The smoothing choke of a motor drive has a U-shaped laminated core closed by a straight yoke. Each of the two legs ends in a face of 30 x 78 mm, and one spacer between that face and the yoke sets the magnetic gap. The legs carry 20 turns each, in series. Current is 100 A, with peaks of 145 A. We want 0.75 to 1.0 mH, and less than 1.6 T at the peaks. The spacer must neither conduct nor carry flux. It takes the pull between core and yoke, is varnished in place with the whole choke, and works at up to 110 °C. We need 8,000 a year.

The gap follows from the turns. With 3 mm in each leg, 6 mm in all, the inductance is 4π·10⁻⁷ x 40² x 0.00234 / 0.006 = 0.78 mH, and fringing adds some. At 145 A the flux is 4π·10⁻⁷ x 40 x 145 / 0.006 = 1.2 T in the gap, and near 1.4 T in the leg with fringing. With 2 mm in each leg it would be 1.8 T, and the core would saturate.

At 1.2 T each leg pulls with about 1,340 N, which is only 0.6 N/mm² over the full face. GPO-3, a glass-polyester laminate, bears that when hot, insulates and takes varnish.

The spacer is a plain block of 30 x 78 x 3 mm that covers the whole leg, so the yoke sits square. Laminate strip comes in this thickness and only needs sawing to length.

CAD program (OpenSCAD, mm):

```openscad
// Gap spacer.

$fn = 96;

// UI 90 laminations; with fringing 0.9 mH, and 1 T at 100 A. With the drive's 6,800 uF of smoothing capacitors the choke rings at 64 Hz, well under twice the 50 Hz mains
leg = 30;
stack = 78;
air_gap = 3;

module spacer() {
    translate([-leg / 2, -stack / 2, 0])
        cube([leg, stack, air_gap]);
}

spacer();
```
